A robot backs up to its dock and charges through two bare contacts on its rear panel; this is one of them. The dock's sprung tips are 10 mm wide and 4 high. The robot stops within 15 mm sideways of the true position, and its height varies by 2 mm either way. The other contact's centre line lies 30 mm away, and the two must never be bridged by a tip.

The contact lies on a flat plastic face. Two M3 screws, 56 mm apart and centred, clamp it on brass sleeves of 6 mm outside diameter, and one of them also leads the current to a ring terminal inside. The fuse is 15 A. Tips wipe over the surface several times a day, in damp kitchen air. Make 2,000 a year.

The tip wanders over 10 + 2 x 15 = 40 mm sideways and 8 mm in height. A flat strip of 80 x 10 covers that, and 20 mm stays open to its neighbour, far more than a 4 mm tip can bridge.

I cut it from 3 mm brass by laser, which needs no die for 2,000 small pieces. Brass conducts well and is easy to countersink. Tumbling takes off the burrs, and 10 µm of nickel keeps the surface from tarnishing in damp air.

The screws are countersunk flush, so nothing stands up to catch a tip. Their heads begin about 24.6 mm from the middle and the tip reaches 20, so in normal docking it runs on plain strip. At a screw hole about 17 mm² of metal is left, and 15 A makes 0.9 A/mm² there, so heating is slight. The ends are fully rounded.

The part in FreeCAD (millimetres):

```python
"""Charging contact."""

import FreeCAD as App
import Part
from FreeCAD import Vector

SIDES = (1, -1)  # toward the strip's two ends, along x
CLEAR = {3: 3.4, 4: 4.5, 5: 5.5, 6: 6.6, 8: 9, 10: 11}  # ISO 273 clearance holes
SUNK = {3: 6.8, 4: 9.1, 5: 11.3}  # countersinks for ISO 10642 heads
CONTACT_SCREW_X = 28
CONTACT_STRIP = (80, 10, 3)


def pair(x, y):
    return [(s * x, y) for s in SIDES]


length, width, thickness = CONTACT_STRIP
r = width / 2
x_end = length / 2 - r
outline = Part.Wire([
    Part.LineSegment(Vector(-x_end, -r, 0), Vector(x_end, -r, 0)).toShape(),
    Part.Arc(Vector(x_end, -r, 0), Vector(length / 2, 0, 0), Vector(x_end, r, 0)).toShape(),
    Part.LineSegment(Vector(x_end, r, 0), Vector(-x_end, r, 0)).toShape(),
    Part.Arc(Vector(-x_end, r, 0), Vector(-length / 2, 0, 0), Vector(-x_end, -r, 0)).toShape(),
])
strip = Part.Face(outline).extrude(Vector(0, 0, thickness))

hole_r = CLEAR[3] / 2
sink_r = SUNK[3] / 2
sink_depth = sink_r - hole_r  # 90 degree countersink
for x, y in pair(CONTACT_SCREW_X, 0):
    strip = strip.cut(Part.makeCylinder(hole_r, thickness + 2, Vector(x, y, -1)))
    strip = strip.cut(Part.makeCone(hole_r, sink_r, sink_depth, Vector(x, y, thickness - sink_depth)))

result = strip
Part.show(result)
```
